- Main handle of a pressure cooker. It also carries the fulcrum and catch of the lever that pulls the lid shut.
- Datum: pot wall (230 mm diameter) and the axis of the fixing screw.
- Bracket on the wall: foot 33 mm high, 14 wide, 2.9 thick, with rivet heads 2.4 high; 11.5 mm boss, 9 mm out, tapped M5. Screw 12 mm long, driven from the outer end; washer 10 mm.
- Lever: 20 mm strip, resting 55.8 mm up, 8.5 mm out.
- Latch loop: 3 mm wire, 33 mm between its legs, pivoting 43.7 mm up and 137 mm out. Latched, its lower wire is centred 2.7 mm up. It swings in from outside and pulls up with 55 N.
- The lever's grip, 38 mm up at 137 mm out, must be stopped after 15 to 25 mm.
- Full squeeze: 230 N up at 85 mm out, 400 N down on the fulcrum. Lifting: 70 N at 75 mm.
- Bare hands, hot wall, wall hook up to 10 mm thick.
- 200,000 a year.

A hot wall and bare hands call for phenolic. It is pressed in a heated mould with a parting line 12 mm above the screw; a slide forms the pocket for the bracket.

A full squeeze gives 16 N·m at the wall, so the root is 40 mm high and bears on the pot about 20 mm above the screw. That puts some 800 N in the screw. Four millimetres of phenolic lie between boss and washer.

The post is 7.5 mm thick and reaches 55.8 mm; two ears, 1.5 mm high, leave 20.6 mm for the strip. Under the nose, a notch 3.4 mm wide holds the wire. The tooth outside it has a 25° flank that leads the wire home. The nose is about 28 mm wide there, between the loop's legs.

The top stops the grip after about 20 mm. A hollow underneath evens out the walls, and a 9 mm channel runs on to the end for the screwdriver. The hanging hole is 29 by 13 mm.

CAD program (FreeCAD, mm):

```python
"""Long handle."""

import FreeCAD as App
import Part
from FreeCAD import Vector
from math import asin, cos, pi, radians, sin, tan

DRAFT, CORE_DRAFT = 1.5, 0.5
BODY_R = 115
LID_Z = 208.5
BED_DEPTH = 1.5
VENT_X = -18
BRACKET_T = 2.9
BRACKET_W = 14
BRACKET_L = 33
BRACKET_H = 9
BRACKET_BOSS = 11.5
RIVET_HEAD_H = 2.4
SCREW_HOLE = 5.5
SCREW_SEAT = 13
POCKET_PLAY, ROOM_DEPTH, ROOM_CORNER = 0.5, 21, 2
LONG_Z, LONG_L, LONG_W, LONG_WAIST, LONG_FLANK_R, LONG_CORNER, LONG_PARTING, LONG_EDGE = 152, 144, 33, 30, 2500, 13, 12, 3
LONG_TOP, LONG_SLOPE, LONG_LEAN = 20, 1.5, 7  # above the parting seam the flanks lean in
LONG_BELLY, BELLY_RADII = [(-3, -20), (16, -20), (52, -0.5), (119, -3), (134, 4.5), (139, 1), (148, 1)], (40, 55, 35, 6, 4)
CATCH_ARC, CATCH_FLANK = 130, 25  # the notch lies plumb under the loop's pivot, behind a tooth whose flank draws the wire home
PAD_END, PAD_W, PAD_H, PAD_CORNER = 134, 22, 1.5, 9.5
HANG_X, HANG_L, HANG_W = 103, 29, 13
HUMP_END, HUMP_W, HUMP_H, HUMP_CORNER = 25, 24, 3.5, 4
POST_X, POST_FOOT, POST_T, POST_W, POST_DRAFT, POST_FLUTE, POST_BLEND, EAR_H = 8.5, 16, 7.5, 28, 1, 2, 3, 1.5
LONG_ROOMS = (82, 20, 15), (LONG_L + 3, 9, 3.4)  # a hollow and a way for the screwdriver
LEVER_W = 20
LEVER_T = 2.28
LEVER_FLAT = 14
LEVER_SPAN = 93
LEVER_ARM = 117
LEVER_PLAY = 0.6
BOW, BOW_R = 8, 70  # the strip springs along its whole length, and is drawn with one bow over the post
RISE = 0.5
WIRE_D = 3
LOOP_H = 41
NOTCH_W = 3.4


def place(x, y, z, axis=Vector(0, 0, 1), angle=0):
    return App.Placement(Vector(x, y, z), App.Rotation(axis, angle))


Y_AXIS = Vector(0, 1, 0)
ON_LID = place(0, 0, LID_Z)
ON_BED = place(VENT_X, 0, -BED_DEPTH)
ON_LEVER = ON_LID * ON_BED
SPAN = place(-LEVER_FLAT, 0, BOW_R + LEVER_T, Y_AXIS, RISE) * place(0, 0, -BOW_R - LEVER_T)
ARM = SPAN * place(-LEVER_SPAN, 0, -BOW_R, Y_AXIS, -BOW) * place(-LEVER_ARM, 0, BOW_R + LEVER_T + WIRE_D / 2)
FULCRUM_Z = ON_LEVER.Base.z + (BODY_R + POST_X + VENT_X - LEVER_FLAT) * tan(radians(RISE))
ON_GRIP = ON_LEVER * ARM
ON_LOOP = App.Placement(ON_GRIP.Base, App.Rotation())
ON_LONG = place(0, 0, 0, Vector(0, 0, 1), 180) * place(BODY_R, 0, LONG_Z)


def plan(z, inset=0):
    """The handle's outline at height z, with its waisted flanks and round end."""
    flank_y = LONG_WAIST / 2 + LONG_FLANK_R
    flank_r = LONG_FLANK_R + inset
    corner_r = LONG_CORNER - inset
    root = -asin((LONG_L / 2 + POST_T) / LONG_FLANK_R)
    turn = asin((LONG_L / 2 - LONG_CORNER) / (LONG_FLANK_R + LONG_CORNER))
    corner_x = LONG_L - LONG_CORNER
    corner_y = flank_y - (LONG_FLANK_R + LONG_CORNER) * cos(turn)
    bend = (pi / 2 + turn) / 2

    points = [(LONG_L / 2 + flank_r * sin(a), flank_y - flank_r * cos(a)) for a in (root, (root + turn) / 2, turn)]
    points.append((corner_x + corner_r * cos(bend), corner_y + corner_r * sin(bend)))
    points.append((corner_x + corner_r, corner_y))
    left = [Vector(x, y, z) for x, y in points]
    right = [Vector(x, -y, z) for x, y in points]
    curves = [
        Part.Arc(left[0], left[1], left[2]),
        Part.Arc(left[2], left[3], left[4]),
        Part.LineSegment(left[4], right[4]),
        Part.Arc(right[4], right[3], right[2]),
        Part.Arc(right[2], right[1], right[0]),
        Part.LineSegment(right[0], left[0]),
    ]
    return Part.Wire([curve.toShape() for curve in curves])


def drafted(parting, up, down):
    """The handle's plan, drafted up and down from its parting line."""
    seam = plan(parting)
    lower = plan(parting - BRACKET_L, BRACKET_L * tan(radians(down)))
    upper = plan(parting + LONG_TOP, LONG_TOP * tan(radians(up)))
    return Part.makeLoft([seam, lower], True, True).fuse(Part.makeLoft([seam, upper], True, True))


def outline(x, z, length, width, corner, grow=0):
    """A rectangle with round corners, centred on (x, 0, z) and grown all round."""
    dx, dy = length / 2 - corner, width / 2 - corner
    arcs = [
        Part.makeCircle(corner + grow, Vector(x + sx * dx, sy * dy, z), Vector(0, 0, 1), start, start + 90)
        for sx, sy, start in ((1, 1, 0), (-1, 1, 90), (-1, -1, 180), (1, -1, 270))
    ]
    edges = []
    for arc, following in zip(arcs, arcs[1:] + arcs[:1]):
        edges += [arc, Part.makeLine(arc.Vertexes[-1].Point, following.Vertexes[0].Point)]
    return Part.Wire(edges)


def cushion(length, width, high, corner, edge):
    """A raised pad with a round edge, from x = 0 outward."""
    pad = Part.makeLoft([
        outline(length / 2, 0, length, width, corner),
        outline(length / 2, high, length, width, corner, -high * tan(radians(2 * DRAFT))),
    ], True, True)
    upper = max(pad.Faces, key=lambda face: face.CenterOfMass.z)
    return pad.makeFillet(edge, upper.Edges)


def sharp_edges(part):
    faces = part.Faces

    def sharp(edge):
        middle = edge.valueAt((edge.FirstParameter + edge.LastParameter) / 2)
        a, b = [
            face.normalAt(*face.Surface.parameter(middle))
            for face in faces if any(edge.isSame(e) for e in face.Edges)
        ]
        return abs(a.dot(b)) < cos(radians(30))
    return [edge for edge in part.Edges if sharp(edge)]


def handle_seat():
    """What a handle's root leaves free: the pot, the bracket and the screw."""
    flare = BRACKET_H * tan(radians(1))
    reach = (BRACKET_L - BRACKET_W) / 2
    slot_r = (BRACKET_W + POCKET_PLAY) / 2
    boss_r = (BRACKET_BOSS + POCKET_PLAY) / 2

    def slot(x, r):
        return Part.Wire([
            Part.Arc(Vector(x, r, reach), Vector(x, 0, reach + r), Vector(x, -r, reach)).toShape(),
            Part.makeLine(Vector(x, -r, reach), Vector(x, -r, -reach)),
            Part.Arc(Vector(x, -r, -reach), Vector(x, 0, -reach - r), Vector(x, r, -reach)).toShape(),
            Part.makeLine(Vector(x, r, -reach), Vector(x, r, reach)),
        ])
    front = BRACKET_T + RIVET_HEAD_H + POCKET_PLAY
    bracket = Part.makeLoft([slot(front, slot_r), slot(front - BRACKET_H, slot_r + flare)], True, True)
    boss = Part.makeCone(boss_r + flare, boss_r, BRACKET_H, Vector(0, 0, 0), Vector(1, 0, 0))
    screw = Part.makeCylinder(SCREW_HOLE / 2, SCREW_SEAT, Vector(0, 0, 0), Vector(1, 0, 0))
    pot = Part.makeCylinder(BODY_R, 1.5 * BRACKET_L, Vector(-BODY_R, 0, -0.75 * BRACKET_L))
    return pot.multiFuse([bracket, boss, screw])


def coring(end, width, ceiling):
    """A room under a handle, which runs outward from the screw's seat."""
    start = SCREW_SEAT + ceiling * tan(radians(CORE_DRAFT))
    depth = ceiling + ROOM_DEPTH
    middle, length = (start + end) / 2, end - start
    return Part.makeLoft([
        outline(middle, ceiling, length, width, ROOM_CORNER),
        outline(middle, ceiling - depth, length, width, ROOM_CORNER, depth * tan(radians(CORE_DRAFT))),
    ], True, True)


top = place(0, 0, LONG_TOP, Y_AXIS, LONG_SLOPE)
fulcrum = FULCRUM_Z - LONG_Z
catch = (ON_LONG.inverse() * ON_LOOP * place(0, 0, -LOOP_H)).Base
catch_x, catch_z = catch.x, catch.z

# side view, from the belly to the sloping top
slope = [(x, LONG_TOP - x * tan(radians(LONG_SLOPE))) for x in (LONG_BELLY[-1][0], LONG_BELLY[0][0])]
corners = [Vector(x, -LONG_W, z) for x, z in LONG_BELLY + slope]
side_view = Part.Face(Part.makePolygon(corners + corners[:1])).extrude(Vector(0, 2 * LONG_W, 0))
for (x, z), radius in zip(LONG_BELLY[1:-1], BELLY_RADII):
    nearest = min(side_view.Edges, key=lambda e: e.CenterOfMass.distanceToPoint(Vector(x, 0, z)))
    side_view = side_view.makeFillet(radius, [nearest])

handle = drafted(LONG_PARTING, LONG_LEAN, DRAFT).common(side_view)
handle = handle.makeFillet(LONG_EDGE, [e for e in sharp_edges(handle) if 0 < e.CenterOfMass.x < LONG_L])
for end, width, high, corner in ((PAD_END, PAD_W, PAD_H, PAD_CORNER), (HUMP_END, HUMP_W, HUMP_H, HUMP_CORNER)):
    pad = cushion(end - POST_X, width, high + 0.5, corner, min(high, LONG_EDGE))
    pad.Placement = top * place(POST_X, 0, -0.5)
    handle = handle.fuse(pad)

# blends at the post's foot
blend_w = LONG_WAIST / 2 - LONG_EDGE + 0.4
blend_l = POST_T + 2 * POST_BLEND - 0.5
blends = Part.makeBox(
    blend_l, 2 * blend_w, POST_BLEND,
    Vector(POST_X - blend_l / 2, -blend_w, LONG_TOP - 0.5),
)
for side in (1, -1):
    blends = blends.cut(Part.makeCylinder(
        POST_BLEND, 2 * (blend_w + 1),
        Vector(POST_X + side * (POST_T / 2 + POST_BLEND - 0.25), -blend_w - 1, LONG_TOP - 0.5 + POST_BLEND + 0.1),
        Y_AXIS,
    ))
handle = handle.fuse(blends)

# fulcrum post
post_top = fulcrum + EAR_H
post = Part.makeLoft([
    outline(POST_X, z, POST_T, POST_W, 1.5, -(z - POST_FOOT) * tan(radians(POST_DRAFT)))
    for z in (POST_FOOT, post_top)
], True, True)
# the flute starts just inside the handle and widens upward
flute = Part.makeLoft([
    outline(POST_X - POST_T / 2, z, 2 * POST_FLUTE, LEVER_W - 3, 0, (z - POST_FOOT) * tan(radians(POST_DRAFT)))
    for z in (LONG_TOP - 1, post_top)
], True, True)
handle = handle.fuse(post.cut(flute))

seat_w = (LEVER_W + LEVER_PLAY) / 2
seat_top_w = seat_w + 2 * EAR_H * tan(radians(15))
lever_seat = Part.Face(Part.makePolygon([
    Vector(POST_X - POST_T, -seat_w, fulcrum),
    Vector(POST_X - POST_T, seat_w, fulcrum),
    Vector(POST_X - POST_T, seat_top_w, fulcrum + 2 * EAR_H),
    Vector(POST_X - POST_T, -seat_top_w, fulcrum + 2 * EAR_H),
    Vector(POST_X - POST_T, -seat_w, fulcrum),
]))
handle = handle.cut(lever_seat.extrude(Vector(2 * POST_T, 0, 0)))

# hanging hole
handle = handle.cut(Part.makeLoft([
    Part.Wire([Part.Ellipse(Vector(HANG_X, 0, z), HANG_L / 2 + grow, HANG_W / 2 + grow).toShape()])
    for z, grow in ((-5, 0.5), (LONG_PARTING, 0), (LONG_TOP, 0.5))
], True, True))

# notch for the loop
eye_z = catch_z - (NOTCH_W - WIRE_D) / 2
eye_dx = NOTCH_W / 2 * sin(radians(CATCH_ARC / 2))
eye_end = eye_z + NOTCH_W / 2 * cos(radians(CATCH_ARC / 2))
front = Vector(catch_x + eye_dx, -LONG_W, eye_end)
back = Vector(catch_x - eye_dx, -LONG_W, eye_end)
flank = Vector(
    catch_x + eye_dx + LONG_CORNER * cos(radians(CATCH_FLANK)),
    -LONG_W,
    eye_end - LONG_CORNER * sin(radians(CATCH_FLANK)),
)
below = Vector(catch_x - eye_dx, -LONG_W, eye_end - LONG_CORNER)
notch = Part.Wire([
    Part.Arc(front, Vector(catch_x, -LONG_W, eye_z + NOTCH_W / 2), back).toShape(),
    Part.makeLine(back, below),
    Part.makeLine(below, flank),
    Part.makeLine(flank, front),
])
handle = handle.cut(Part.Face(notch).extrude(Vector(0, 2 * LONG_W, 0)))

for room in LONG_ROOMS:
    handle = handle.cut(coring(*room))
handle = handle.cut(handle_seat())

result = handle.removeSplitter()
Part.show(result)
```
